- Outer arm of a spraying drone, from the folding joint to the motor's clamp.
- Datum: the tube's inner end, against the joint's stop.
- Joint: bore 35.1 mm, bonded over the first 66 mm. A 3 mm pin enters from the side at 18 mm.
- Clamp: for a 35 mm tube, from 382 mm to its stop at 428.5 mm. A 4 mm screw enters from below at 425 mm.
- A hose and a motor lead leave underneath, through grommets for holes of 14 mm at 354 mm and 9 mm at 373 mm.
- Inside: a coiled bundle of leads and hose, up to 27 mm across.
- Load: 160 N of lift at 482 mm.
- Pesticide and hosing; 400 a year.

Bending peaks where the tube leaves the joint: 160 N × 416 mm = 67 N m. A 35 mm tube with a 1 mm wall has 883 mm³, so 75 MPa, far below the yield of 6061-T6. The rotor end rises about 3.6 mm. The 33 mm bore leaves the bundle room.

The holes need a second look, since lift puts the underside in tension. At the 14 mm hole the moment is down to 20 N m, about 34 MPa in the weakened section and perhaps 100 MPa at the hole's edge. That is acceptable, and 7.5 mm of metal stay between the two grommet holes. The pin's hole is at the side, where bending does least.

So it is standard aluminium tube, sawn to 428.5 mm. Each hole goes through one wall only, which keeps the opposite side whole.

The part in FreeCAD (millimetres):

```python
"""Side arm tube."""

import FreeCAD as App
import Part
from FreeCAD import Vector

ROTOR_R = 810  # the rotors stand on a regular hexagon
SIDE_SEAT_R = 143
FOLD_OUT = 191  # from a seat's inner end to the fold
PLUG_STOP = -6
TUBE_PIN_X = 12
TUBE_PIN = (3, 4)
TUBE_D, TUBE_WALL = 35, 1
HOSE_HOLE, LEAD_HOLE = (-128, 14), (-109, 9)  # under the tube: x from the rotor, diameter
CLAMP_X = (-100, -52)
CLAMP_PIN_X = -57  # a screw from below keeps the motor upright on its tube
MOUNT_LIP = (30, 1.5)  # the tube stops on it
TUBE_END = CLAMP_X[1] - MOUNT_LIP[1]


def drilled(shape, at, normal, d, depth):
    # the drill starts 1 mm outside the surface
    return shape.cut(Part.makeCylinder(d / 2, depth + 1, at + normal, normal * -1))


def arm_tube_length(seat):
    return ROTOR_R + TUBE_END - seat - FOLD_OUT - PLUG_STOP


def arm_tube_holes(seat):
    """Place on the surface, normal and diameter: the plug's pin, the clamp's screw, the ways for hose and lead."""
    rotor, r = arm_tube_length(seat) - TUBE_END, TUBE_D / 2
    holes = [(Vector(TUBE_PIN_X - PLUG_STOP, r, 0), Vector(0, 1, 0), TUBE_PIN[0] + 0.1)]
    for x, d in ((CLAMP_PIN_X, 4.1), HOSE_HOLE, LEAD_HOLE):
        holes.append((Vector(rotor + x, 0, -r), Vector(0, 0, -1), d))
    return holes


seat = SIDE_SEAT_R
length = arm_tube_length(seat)

tube = Part.makeCylinder(TUBE_D / 2, length, Vector(0, 0, 0), Vector(1, 0, 0))
tube = tube.cut(Part.makeCylinder(TUBE_D / 2 - TUBE_WALL, length + 2, Vector(-1, 0, 0), Vector(1, 0, 0)))
for at, normal, d in arm_tube_holes(seat):
    tube = drilled(tube, at, normal, d, 6)

result = tube
Part.show(result)
```
